- Insulates the copper coils of a 272 V motor from the iron slot they lie in.
- The slot is straight and 99 mm long. Measured from the motor's axis it runs from 37.5 mm, where it is 10.8 mm wide, to 51.8 mm, where it is 18.4 mm wide, with 0.75 mm radii at the bottom.
- Its mouth toward the axis is 3 mm wide, and the winding needle lays the wire through it.
- After winding, a flat strip 9.6 mm wide is slid in to close the mouth from inside.
- At both ends the wire turns round supports 5 mm above the iron.
- Resin later fills the slot. Insulation class 155.
- 240,000 a year.

The section is the same from end to end, so the liner is sawn from extruded PPSU channel and needs no mould. PPSU stays stiff above 155 °C, though its long-term ageing has to be tested.

The wall is 0.5 mm. At roughly 15 kV/mm that is some 7 kV, and it takes little room from the copper. The outside follows the slot, so the liner lies against the iron on all sides.

Both edges fold in under the tooth tips and stop 3 mm apart, which leaves the mouth clear for the needle. The closing strip then laps each fold by 3.3 mm, so no straight path leads from wire to iron.

At 105 mm the liner stands 3 mm out of each end. Creepage round the end is 3.5 mm, and the wire, 5 mm up, passes over the edge without touching it.

CAD program (build123d, mm):

```python
"""Slot liner."""

from functools import cache
from math import cos, radians, sin
from build123d import *

Z_STACK = -42
Z_SHIELD = -135
STACK_L = Z_STACK - Z_SHIELD
END_L = 3
SLOTS = 12
TOOTH_W = 9
SLOT_MOUTH = 3
SLOT_TOP = 37.5
SLOT_BOTTOM = 51.8
SLOT_R = 0.75
LINER_T = 0.5
LINER_OVERHANG = 3
CORE_L = STACK_L + 2 * END_L
LINER_L = CORE_L + 2 * LINER_OVERHANG
HALF_PITCH = 180 / SLOTS


def slot_half(x, inset=0):
    """Half the width of a slot that lies along +X."""
    return (x * sin(radians(HALF_PITCH)) - TOOTH_W / 2 - inset) / cos(radians(HALF_PITCH))


def slot_section(inset=0, top=SLOT_TOP):
    bottom = SLOT_BOTTOM - inset
    with BuildSketch() as slot:
        Polygon((top, -slot_half(top, inset)), (bottom, -slot_half(bottom, inset)), (bottom, slot_half(bottom, inset)),
                (top, slot_half(top, inset)), align=None)
        fillet(slot.vertices().group_by(Axis.X)[-1], SLOT_R - inset)
    return slot.sketch


@cache
def make_slot_liner():
    """Its edges are folded in under the tooth tips, and the wedge laps them."""
    with BuildPart() as liner:
        with BuildSketch():
            for inset, mode in ((0, Mode.ADD), (LINER_T, Mode.SUBTRACT)):
                with BuildSketch(mode=mode) as outline:
                    add(slot_section(inset, SLOT_TOP + inset))
                    fillet(outline.vertices().group_by(Axis.X)[0], SLOT_R - inset)
            with Locations((SLOT_TOP, 0)):
                Rectangle(4 * LINER_T, SLOT_MOUTH, mode=Mode.SUBTRACT)
        extrude(amount=LINER_L / 2, both=True)
    return liner.part


result = make_slot_liner()
```
